We need the end wall of a hot chamber in an IC test handler. Inside it is 125 °C; outside, a carriage with solenoids and cables works near room temperature.

Take the top face of the chamber's base plate as datum. The chamber is 283.6 mm wide between its side walls. The lid's seal presses on the wall's upper edge, 113.5 mm above the datum.

A heated plate 260 mm wide passes through the wall, centred. Its underside is 59.5 mm above the datum, its top face 72.2 mm, and the eight strips on top of it, each 22 mm wide, reach 75.2 mm. Eight tracks, 17.8 mm wide and 4.7 mm deep, run along its top face and must stay open for the ICs. It creeps lengthwise by up to 1 mm as it heats, and must not drag the wall along. Its end outside the chamber is free while the wall goes in.

Outside, a cable shelf begins 26.5 mm from the end of the chamber. Heat loss through the wall should stay under 10 W. One per machine, 60 a year.

The wall carries nothing; it has to insulate, survive 125 °C and give a little under the seal. Mineral needle felt does all three and is laser-cut from sheet, so the window costs no tooling.

The shelf allows 26.5 mm, so I take 25 mm felt. With a conductivity of about 0.05 W/m K and 105 K across it, the loss is 0.05 × 0.032 m² × 105 / 0.025 = 6.7 W.

The outline fills the opening: 283.6 x 113.5 mm. The window for the heated plate is 261 x 19 mm, from 58 to 77 mm above the base plate. That leaves 0.5 mm at each side, 1.5 mm below and 1.8 mm above the strips, so the plate can creep without pulling the felt.

The window does not seal, though. Between the strips it stands 4.8 mm over the plate, the tracks lie open too, and about 18 cm² stays open in all. Hot air drifting out there at only 0.1 m/s carries off 0.0018 × 0.1 × 0.89 × 1005 × 105 = 17 W, on top of the felt's 6.7 W. So the felt alone keeps under 10 W, the wall with its window does not: as drawn it misses the limit.

A lip of 1 mm silicone sheet must be added, glued to the felt's hot face round the window and cut to the outline of plate and strips. It bends as the plate creeps, and over the tracks it ends just above the plate's top face, clear of the ICs. With ICs standing in the tracks, less than 2 cm² then stays open: 0.0002 × 0.1 × 0.89 × 1005 × 105 = 1.9 W, or 8.6 W with the felt. Empty tracks leave about 7 cm² open and the loss at 13 W, so even with the lip the limit is missed until ICs fill the tracks at the wall.

The window is closed all round, with legs 11.3 mm wide beside it. The felt stays one piece and slides over the plate's free end.

The model, in CadQuery:

```python
"""End felt. The datum, the base plate's top face, lies at y = SLOPE_TOP; x is centred on the chamber, z runs outward from the hot face."""

import cadquery as cq

SHEET = 1.52
PLATE = 12.7
CROSS_PLATE = 9.53
FELT, FELT_HOLE = 25, 19  # insulation
TOWER_X = -145.5
TOWER_HALF = 228.5
PATH_X = -168  # middle of loader, soak tracks and test site
LID_LEFT = TOWER_X - TOWER_HALF - PATH_X
SKIN_GAP = 25  # left skin to side plate
PLATE_OUT = -LID_LEFT - SHEET - SKIN_GAP
SPAN = PLATE_OUT - PLATE
CHAMBER = SPAN - FELT
TRACK_H = 4.7

FLOOR_N = 80  # floor of the loader and soak tracks
TOP_N = FLOOR_N + TRACK_H
SLOPE_TOP = 3 + CROSS_PLATE
FELT_N = 126
UNDER_N = TOP_N - PLATE
SOAK_HALF = 130

felt = (
    cq.Workplane("XY")
    .center(0, (SLOPE_TOP + FELT_N) / 2)
    .rect(2 * CHAMBER, FELT_N - SLOPE_TOP)
    .extrude(FELT)
    .cut(
        cq.Workplane("XY")
        .center(0, UNDER_N - 1.5 + FELT_HOLE / 2)
        .rect(2 * (SOAK_HALF + 0.5), FELT_HOLE)
        .extrude(FELT)
    )
)

result = felt
```
